This is the wheel-side half of a small gearmotor's case, 40,000 a year. From the output axis in the joint plane, x points away from the motor, z to the wheel. A 5.4 mm acetal shaft leaves along z, its collar's face at z 8.1, and presses sideways with 12.5 N at 107 rpm. Gears reach 8.6 mm from it and 7.9 mm from a 2 mm pin at x −10.9; they end at z 7.6, those on the pin at 7.4, the pin at 8.5 to 8.7. The other half has 1.4 mm pegs, 1.6 high, at (8.4, ±8.4) and (−24, ±9.2), and 1.7 mm tapping screws at (−23, ±5.7) reaching z 4.1. M3 screws at (−20.5, ±8.75) clamp the outside at z 9.4. The motor, 20.1 mm round and 15.1 over flats, starts at x −25.8 with a 6.1 mm boss; a strap with a 5.4 mm window pulls it in from x −30.4.

Everything inside faces the joint, so the lid is moulded in ABS with a plain core and 1.2 mm walls round the gears, drafted by 0.6°.

The shaft runs straight in a 5.5 mm hole. A collar outside lengthens it to 1.8 mm, 1.5 mm of it beyond the lead-in: 12.5 / (5.4 x 1.5) = 1.5 MPa, which suits a slow plain bearing.

A boss stops the gear on the pin with 0.1 mm to spare. Its blind hole is 2.1 mm wide and ends at z 8.75, so even the longest pin does not hold the case open, and 0.65 mm of wall remains.

The pegs enter 1.5 mm holes with lead-ins. The tapping screws cut into 1.35 mm pilots, 6 mm deep.

Behind the gears, a half neck cradles the motor: 15.3 mm over the flats keeps it from turning. The hook on the neck is 5 mm wide and 1.2 mm high, sloped toward the motor so that the strap rides over it.

The part in CadQuery (millimetres):

```python
"""Gearbox lid. The shell on the wheel's side. The shaft and then the dowels set it true before the pin's chamfered end meets its hole."""

import cadquery as cq
from math import radians, tan

SIDES = (1, -1)
DRAFT = 0.6  # of moulded walls, degrees
BOX_W, BOX_T, BOX_NOSE, BOX_BACK, BOX_CORNER, BOX_WALL = 22.4, 18.8, 11.2, -25.8, 4, 1.2
NECK_L, NECK_D, NECK_T, NECK_BORE, NECK_BORE_T = 11.6, 22.3, 17.4, 20.2, 15.3
COLLAR_D, COLLAR_H = 7.6, 0.6
MOUNT_X, MOUNT_PITCH, MOUNT_D, MOUNT_BOSS_D = -20.5, 17.5, 3.1, 5
CASE_SCREW_X, CASE_SCREW_PITCH, CASE_BOSS_D = -23, 11.4, 4.6
CASE_PILOT_D = 1.35
CASE_PILOT_L = 6
NOSE_DOWEL, BACK_DOWEL = (8.4, 8.4), (-24, 9.2)
DOWEL_D, DOWEL_H, DOWEL_POST_D, DOWEL_PLAY = 1.4, 1.6, 3.4, 0.1
HOOK_X, HOOK_L, HOOK_W, HOOK_H = -30.4, 4.2, 5, 1.2
SHAFT_D = 5.4
RUN_PLAY = 0.2
JOURNAL_PLAY = 0.1
END_PLAY = 0.1
LEAD_IN = 0.3  # chamfer at the mouths of the shaft's and pegs' holes
MODULE = 0.5
IDLER_PINION_TEETH, COMPOUND_TEETH = 14, 30
PIN_X = RUN_PLAY / 2 - MODULE * (IDLER_PINION_TEETH + COMPOUND_TEETH) / 2  # under load the bores' play parts the gears again
PIN_D = 2
PIN_L = 18
PIN_Z = -9.4
PIN_ROOM = 0.15
GEAR_HUB_D = 4
COMPOUND_TOP = 7.4
MOTOR_BOSS_D = 6.1


def drafted(d, length):
    """The radius that a moulded round of diameter d has grown to after that length."""
    return d / 2 + length * tan(radians(DRAFT))


def moulded_round(x, y, d, length):
    """A drafted round that goes up from z = 0."""
    return cq.Solid.makeCone(d / 2, drafted(d, length), length, cq.Vector(x, y, 0))


def mouth(d, z):
    """The lead-in of a hole of diameter d that goes up from the height z."""
    return cq.Solid.makeCone(d / 2 + LEAD_IN, d / 2, LEAD_IN, cq.Vector(0, 0, z))


BOX_ROOM = BOX_T / 2 - BOX_WALL
DOWELS = [(x, s * y) for x, y in (NOSE_DOWEL, BACK_DOWEL) for s in SIDES]


def box_block(inset, height):
    """The box's outline, rounded at the nose, raised with draft."""
    outline = (
        cq.Sketch()
        .rect(BOX_NOSE - BOX_BACK - 2 * inset, BOX_W - 2 * inset)
        .vertices(">X")
        .fillet(BOX_CORNER - inset)
    )
    return (
        cq.Workplane("XY", origin=((BOX_NOSE + BOX_BACK) / 2, 0, 0))
        .placeSketch(outline)
        .extrude(height, taper=DRAFT)
    )


def box_room():
    """The room for the gears in one shell, round the screw bosses and dowel posts."""
    room = box_block(BOX_WALL, BOX_ROOM)
    for s in SIDES:
        for x, y, d in (
            (MOUNT_X, MOUNT_PITCH / 2, MOUNT_BOSS_D),
            (CASE_SCREW_X, CASE_SCREW_PITCH / 2, CASE_BOSS_D),
            (*BACK_DOWEL, MOUNT_BOSS_D),
            (*NOSE_DOWEL, DOWEL_POST_D),
        ):
            room = room.cut(moulded_round(x, s * y, d, BOX_ROOM))
    return cq.Workplane(obj=max(room.solids().vals(), key=lambda solid: solid.Volume()))


def neck(d, flats, start, end):
    """Half of a flat-sided round along x, with drafted ends."""
    barrel = cq.Workplane("YZ", origin=(end - 1, 0, 0)).circle(d / 2).extrude(start - end + 2)
    return (
        cq.Workplane("XY", origin=((start + end) / 2, 0, 0))
        .rect(start - end, 2 * d)
        .extrude(flats / 2, taper=DRAFT)
        .intersect(barrel)
    )


def shell_outside():
    """One shell before it is hollowed: joint on z = 0, broad face at +z."""
    # the strap's hook, with its lead-in toward the motor
    hook = (
        cq.Workplane("XZ", origin=(HOOK_X, 0, NECK_T / 2))
        .polyline([(-HOOK_L, 0), (0, 0), (0, HOOK_H), (-HOOK_L / 3, HOOK_H)])
        .close()
        .extrude(HOOK_W / 2, both=True)
    )
    collar = cq.Workplane("XY", origin=(0, 0, BOX_T / 2)).circle(COLLAR_D / 2).extrude(COLLAR_H)
    return (
        box_block(0, BOX_T / 2)
        .faces(">Z")
        .edges()
        .fillet(BOX_WALL / 3)
        .union(neck(NECK_D, NECK_T, BOX_BACK + BOX_WALL / 2, BOX_BACK - NECK_L))
        .union(hook)
        .union(collar)
    )


def shell_inside():
    """The gears' room with the journal's lead-in, the motor's cradle and the seat of its boss."""
    return (
        box_room()
        .union(cq.Workplane(obj=mouth(SHAFT_D + JOURNAL_PLAY, BOX_ROOM)))
        .union(neck(NECK_BORE, NECK_BORE_T, BOX_BACK, BOX_BACK - 2 * NECK_L))
        .union(neck(MOTOR_BOSS_D + END_PLAY, 2 * MOTOR_BOSS_D, BOX_BACK + 2 * BOX_WALL, BOX_BACK - BOX_WALL))
    )


def hollow_shell():
    shell = (
        shell_outside()
        .cut(shell_inside())
        .cut(cq.Workplane("XY").circle((SHAFT_D + JOURNAL_PLAY) / 2).extrude(BOX_T))
    )
    for s in SIDES:
        shell = shell.cut(moulded_round(MOUNT_X, s * MOUNT_PITCH / 2, MOUNT_D, BOX_T))
    return shell


boss_z = COMPOUND_TOP + END_PLAY
pin_plane = cq.Workplane("XY", origin=(PIN_X, 0, boss_z))
lid = (
    hollow_shell()
    .union(pin_plane.circle(GEAR_HUB_D / 2).extrude(BOX_ROOM - boss_z))
    .cut(pin_plane.circle((PIN_D + END_PLAY) / 2).extrude(PIN_Z + PIN_L + PIN_ROOM - boss_z))
    .faces("<Z")
    .workplane(origin=(0, 0, 0))
    .pushPoints([(CASE_SCREW_X, s * CASE_SCREW_PITCH / 2) for s in SIDES])
    .hole(CASE_PILOT_D, CASE_PILOT_L)
    .faces("<Z")
    .workplane(origin=(0, 0, 0))
    .pushPoints(DOWELS)
    .cskHole(DOWEL_D + DOWEL_PLAY, DOWEL_D + DOWEL_PLAY + 2 * LEAD_IN, 90, DOWEL_H + 0.4)
)

result = lid
```
